Distances run forward from the rear pivot's line.

- Job: carry a concrete spraying nozzle under two hangers while it is swung in circles.
- Rear hanger, at 0: a foot 46 × 20 mm with two M8 threads 24 mm apart.
- Front hanger, at 253.8 mm: a foot 80 × 20 mm with two M8 threads 52 mm apart.
- Below hang two nozzle clamps, 110 × 44 mm, at 72 and 200 mm. Each has two M8 screws, 86 mm apart, that come up from underneath. The clamps need a flat seat. Under the rear hanger the nozzle's flange, 96 mm across, passes 4 mm below the level of that seat; from 50 to 110 mm behind the pivot the wetting body, 100 mm across, passes 2 mm below it.
- Motion: the front hanger circles on a radius of up to 60 mm at 400 turns a minute. Allow 15 kg for everything that swings.
- Wet concrete rebound, daily hosing. 20 a year.

At 400 turns a minute and 60 mm the front end sees 105 m/s², and the middle about half. For 15 kg that is 15 × (9.8 + 52) = 930 N. Taken at mid-span between the hangers it gives 59 N m.

A flat S235 plate, 116 × 8 mm, carries this. Across the weakest row of holes between the hangers 98 mm of width is left, and the stress is 59,000 / 1,045 = 56 MPa. The width also covers the clamps' 110 mm.

The hanger screws go in from below with countersunk heads, so the underside stays flat. The clamp screws run up into M8 threads in the plate, one diameter deep, and need no nuts where rebound collects. The plate is 443 mm long and has four spare 9 mm holes between the clamps. It is laser-cut, drilled, countersunk, tapped and painted.

The part in OpenSCAD (millimetres):

```openscad
// Carrier. Its y = 0 is the rear pivot's line, forward is -y, and z = 0 is the underside.

$fn = 96;
eps = 0.01;

THROW = 20;
CRANK_Y = -135;
REAR_PIVOT_Y = 118;
HANGER_SPAN = sqrt(pow(THROW, 2) + pow(REAR_PIVOT_Y - CRANK_Y, 2));
CARRIER_T = 8;
CLAMP_YS = [-200, -72];
CLAMP_SCREW_X = 43;
SIDES = [-1, 1];
SPARE_HOLES = [for (s = SIDES, y = [-170, -110]) [s * 20, y]];  // in the carrier, between the clamps
CLEAR_M8 = 9;

FRONT_HANGER_X = 26;
REAR_HANGER_X = 12;
HANGER_SCREWS = [for (p = [[FRONT_HANGER_X, -HANGER_SPAN], [REAR_HANGER_X, 0]], s = SIDES) [s * p[0], p[1]]];
NOZZLE_CLAMP_SCREWS = [for (y = CLAMP_YS, s = SIDES) [s * CLAMP_SCREW_X, y]];

module block(x0, x1, y0, y1, z0, z1, r) {
    translate([0, 0, z0])
        linear_extrude(z1 - z0)
            offset(r = r) offset(delta = -r)
                translate([x0, y0]) square([x1 - x0, y1 - y0]);
}

module holes(points, d, depth) {
    for (p = points)
        translate([p[0], p[1], -eps])
            cylinder(d = d, h = depth + 2 * eps);
}

// Holes for ISO 10642 heads.
module countersunk(points, d, clear, depth) {
    head_r = 1.12 * d;
    for (p = points)
        translate(p)
            rotate_extrude()
                polygon([
                    [0, -eps],
                    [head_r, -eps],
                    [head_r, 0],
                    [clear / 2, head_r - clear / 2],
                    [clear / 2, depth + eps],
                    [0, depth + eps]
                ]);
}

difference() {
    block(-58, 58, -268, 175, 0, CARRIER_T, 6);
    countersunk(HANGER_SCREWS, 8, CLEAR_M8, CARRIER_T);
    holes(NOZZLE_CLAMP_SCREWS, 8, CARRIER_T);  // M8
    holes(SPARE_HOLES, CLEAR_M8, CARRIER_T);
}
```
